- A plain bearing and spacer for wooden linkage pivots in a walking robot kit; six per robot, 120,000 a year.
- One side: a fixed 3 mm wooden piece with a 5 mm hole. The bush must stay in it by itself while the builder fits the rest.
- Other side: a 3 mm wooden piece with a 6.3 mm hole, which swings up to 42° once every 2.7 seconds. Its near face runs 7.2 mm from the fixed piece, in the middle of 0.4 mm of end play.
- In that gap two screw heads pass face to face, each 2.9 mm high with its washer.
- An M3 screw with a lock nut goes through everything. It is tightened to 0.1 N m over the nut's drag, and must not clamp the moving piece.
- No oil, since it would soak into the wood.

Acetal slides on wood without oil, and a stepped round piece comes out of a two-plate mould with 0.6° of draft, gated at the collar.

The bush takes the screw's clamping force, so the moving wood stays free. Its 6 mm spigot is 3.4 mm long for 3 mm wood, which gives the 0.4 mm of play. The collar, 8 mm across, is 7 mm long: 7.2 less half the play. The two screw heads need 5.8 mm, so 1.2 mm remains at the closest.

The pilot is 5.1 mm for the 5 mm hole, a push fit, and 2.5 mm long, so it ends inside the wood and never meets the washer.

A torque of 0.1 N m gives about 170 N. On the spigot that is about 9 MPa, and 10 MPa on its chamfered end, which acetal bears. The 3.2 mm bore widens both ways from the shoulder, so that two core pins can draw.

CAD program (CadQuery, mm):

```python
"""Leg bush."""

import math
import cadquery as cq

PLY = 3
M3_HOLE = 3.2
PILOT_HOLE = 5
END_PLAY = 0.4
COLLAR_D, SPIGOT_D, SPIGOT_L, BUSH_BORE = 8, 6, PLY + END_PLAY, M3_HOLE
PILOT_D = PILOT_HOLE + 0.1
PILOT_L = 2.5
LEG_COLLAR = 7
DRAFT = 0.6
LEAD_IN = 0.3


def drafted(diameter, length):
    """The radius that is left of a diameter after that length of draft; a bore widens over a negative length."""
    return diameter / 2 - length * math.tan(math.radians(DRAFT))


collar = LEG_COLLAR
spigot = SPIGOT_L
pilot = PILOT_L

spacer = (
    cq.Workplane("XZ")
    .polyline([
        (0, -pilot),
        (drafted(PILOT_D, pilot), -pilot),
        (PILOT_D / 2, 0),
        (drafted(COLLAR_D, collar), 0),
        (COLLAR_D / 2, collar),
        (SPIGOT_D / 2, collar),
        (drafted(SPIGOT_D, spigot), collar + spigot),
        (0, collar + spigot),
    ])
    .close()
    .revolve(360, (0, 0, 0), (0, 1, 0))
    .faces(">Z").edges().chamfer(LEAD_IN / 2)
    .faces("<Z").edges().chamfer(LEAD_IN)
)

# the bore is narrowest at the shoulder
bore = (
    cq.Workplane("XZ")
    .polyline([
        (0, -pilot),
        (drafted(BUSH_BORE, -collar - pilot), -pilot),
        (BUSH_BORE / 2, collar),
        (drafted(BUSH_BORE, -spigot), collar + spigot),
        (0, collar + spigot),
    ])
    .close()
    .revolve(360, (0, 0, 0), (0, 1, 0))
)

result = spacer.cut(bore)
```
